The robot's laptop, 330 x 238 x 28 mm and 1.8 kg, stands on its long edge at the side of the hull. Hold its foot and its outer face. Distances are outward from the robot's axis, to each side of the middle, and up from the shelf.

The laptop takes up 142 to 170 out. The shelf has M4 threads 126 out, 109 to each side. On the same screws stand two inner rests, each with a foot 32 wide from 120 to 138 out. Straps run over the laptop from these and must stick to your piece's outside, 130 to 170 up.

A battery, 151 wide, sits inboard in an opening that reaches to 141 out and 76 to each side. A notch for the battery's strap, 30 wide in the middle, reaches to 144.5 out; the strap itself reaches to 142. With the laptop gone, the battery must leave outward through your piece. Cables plug into one end of the laptop from 110 up. Stay within 173 out. Six a year.

The laptop needs a floor, an outer wall and two end stops. One blank of 2 mm 5052 gives all of them, laser cut and folded on three sides.

The wall's outer face is 172 mm out, 1 mm inside the limit, and its inside touches the laptop. It is 170 mm high, so the straps find their 40 mm of overlap. A window 180 mm wide, open at the top, lets the 151 mm battery out over a 20 mm sill. What remains of the wall is two panels, 73 mm wide each, where the straps come down.

The end lips are only 20 mm high, well under the plugs, and leave 1 mm to the laptop at each end.

The floor starts 144 mm out, 3 mm clear of the battery's opening. It covers 0.5 mm of the notch for the battery's strap, but stays 2 mm off the strap. Only two tabs reach further in, to the screws, and the rests clamp them down. The end lips are bent before the wall. The tray is too long for a 300 mm tumbler, so its edges are brushed by hand.

CAD program (CadQuery, mm):

```python
"""Laptop tray."""

import cadquery as cq

CLEAR = {3: 3.4, 4: 4.5, 5: 5.5, 8: 9, 12: 13}
BEND_R = {2: 2, 3: 4, 8: 12}  # inside radius by sheet thickness
THIN = 2
LAPTOP = (28, 330, 238)
TRAY_IN, TRAY_OUT, TRAY_LIP, TRAY_TALL, TRAY_WINDOW, TRAY_SCREWS = 144, 172, 20, 170, 180, [(126, s * 109) for s in (-1, 1)]  # the wall stays within the limit of 173 out
REST_AT = 138
REST_FOOT = 18
REST_W = 32


def flange(depth, width, t):
    """A bend and its leg, to stand on a flat's edge at x = 0: the leg's outside is at the bend's outer radius."""
    reach = BEND_R[t] + t
    return (
        cq.Workplane("XZ")
        .moveTo(-t, 0)
        .lineTo(0, 0)
        .tangentArcPoint((reach, reach), relative=False)
        .lineTo(reach, depth)
        .lineTo(reach - t, depth)
        .lineTo(reach - t, reach)
        .tangentArcPoint((0, t), relative=False)
        .lineTo(-t, t)
        .close()
        .extrude(width / 2, both=True)
        .edges("|X and >Z")
        .fillet(3)
    )


far, half = TRAY_OUT - BEND_R[THIN] - THIN, LAPTOP[1] / 2 - 1

feet = (
    cq.Workplane("XY")
    .pushPoints([(REST_AT, y) for _, y in TRAY_SCREWS])
    .rect(2 * REST_FOOT, REST_W)
    .extrude(THIN)
    .edges("|Z")
    .fillet(3)
)
tray = (
    cq.Workplane("XY")
    .moveTo((TRAY_IN + far) / 2, 0)
    .rect(far - TRAY_IN, 2 * half)
    .extrude(THIN)
    .union(feet)
    .pushPoints(TRAY_SCREWS)
    .circle(CLEAR[4] / 2)
    .cutBlind(THIN)
)

tray = tray.union(flange(TRAY_TALL, 2 * half - THIN, THIN).translate((far, 0, 0)))
for s in (-1, 1):
    lip = flange(TRAY_LIP, far - TRAY_IN - THIN, THIN).rotate((0, 0, 0), (0, 0, 1), s * 90)
    tray = tray.union(lip.translate(((TRAY_IN + far) / 2, s * half, 0)))

# a battery leaves through this window
window = (
    cq.Workplane("YZ", origin=(TRAY_OUT, 0, TRAY_TALL))
    .rect(TRAY_WINDOW, 2 * (TRAY_TALL - TRAY_LIP))
    .extrude(-THIN)
    .edges("|X")
    .fillet(10)
)

result = tray.cut(window)
```
